In a laboratory water purifier, ultrapure water rises through an upright chamber past a UV lamp in a quartz sleeve. This part closes the chamber's top, lets the water out sideways and seals the sleeve. Heights are from the outlet's axis.

- Chamber tube: stainless steel, 50 mm outside, 1.5 mm wall, top edge at -15 mm; the joint is permanent.
- Outlet: a G1/4 elbow with a 9 mm stem, sealed by an O-ring on a flat 20 mm across.
- Sleeve: 23 mm outside, on the chamber's axis, put in from above and standing out to +47 mm. It mustn't touch metal.
- Sleeve seal: O-ring, 23 mm bore, 3 mm cord.
- Retaining nut: internal thread 36 x 1.5 mm, seating at +35 mm and reaching down to +21 mm.
- Pressure 4 bar, which pushes the sleeve against the nut with 166 N.
- Water at 5 to 45 °C and light of 185 and 254 nm.
- 400 a year.

The lamp's light would attack a plastic such as PP, and the joint to the steel tube is permanent. So I turn the head from stainless steel 316, weld it on and passivate it afterwards. A 46.8 mm spigot, 3 mm long, centres it in the tube's 47 mm bore.

Water reaches the outlet through a 30 mm bore, 3.5 mm wide all round the sleeve. The bore ends at +9 mm, above the port's upper edge at 6.6 mm, so the port opens fully into it. The spot face is 2.2 mm deep, just enough for a complete 20 mm flat on a 50 mm cylinder. From there the 9 mm stem ends 2.3 mm short of the quartz.

Above, a 23.6 mm hole clears the sleeve by 0.3 mm. The O-ring groove is 28 mm across, which squeezes the 3 mm cord to 2.5 mm, or 17%. It is 4 mm wide.

The nut's thread runs round the same neck, with a 3 mm relief at its foot for the threading tool.

The model, in FreeCAD:

```python
"""UV head."""

import FreeCAD as App
import Part
from FreeCAD import Vector

G14 = 13.16
SPOT_D = 20
UV_SPOT = 2.2
UV_D = 50
UV_T = 1.5
UV_END = 15
UV_BORE = 30
UV_NECK = 35
UV_THREAD = 36
UV_FLOOR = -9
SLEEVE_HOLE = 23.6
UV_SPIGOT = UV_D - 2 * UV_T - 0.2
UV_GROOVE = (28, 26, 30)
UV_HEAD = [(UV_SPIGOT, -UV_END - 3), (UV_SPIGOT, -UV_END), (UV_D, -UV_END), (UV_D, 17), (33.6, 17), (33.6, 20), (UV_THREAD, 20), (UV_THREAD, UV_NECK - 1.2), (33.6, UV_NECK)]
SLEEVE_MOUTH = [(SLEEVE_HOLE, UV_NECK - 0.8), (SLEEVE_HOLE + 1, UV_NECK)]
X = Vector(1, 0, 0)
Z = Vector(0, 0, 1)


def rod(d, start, end):
    way = end - start
    return Part.makeCylinder(d / 2, way.Length, start, way)


def turned(*outline):
    """A round body about z, from its (diameter, z) outline."""
    points = [Vector(0, 0, outline[0][1])]
    points += [Vector(d / 2, 0, z) for d, z in outline]
    points += [Vector(0, 0, outline[-1][1]), points[0]]
    return Part.Face(Part.makePolygon(points)).revolve(Vector(0, 0, 0), Z, 360)


def side_port(d, spot):
    """G1/4 in the wall of a vessel, with its spot face."""
    seat = X * (spot - d / 2)
    return rod(G14, Vector(0, 0, 0), seat).fuse(rod(SPOT_D, seat, X * -d))


d, low, high = UV_GROOVE
head = turned(*UV_HEAD)
head = head.cut([
    rod(UV_BORE, Z * -UV_FLOOR, Z * -UV_D),
    turned((SLEEVE_HOLE, 0), *SLEEVE_MOUTH),
    rod(d, Z * low, Z * high),
    side_port(UV_D, UV_SPOT),
])

result = head.removeSplitter()
Part.show(result)
```
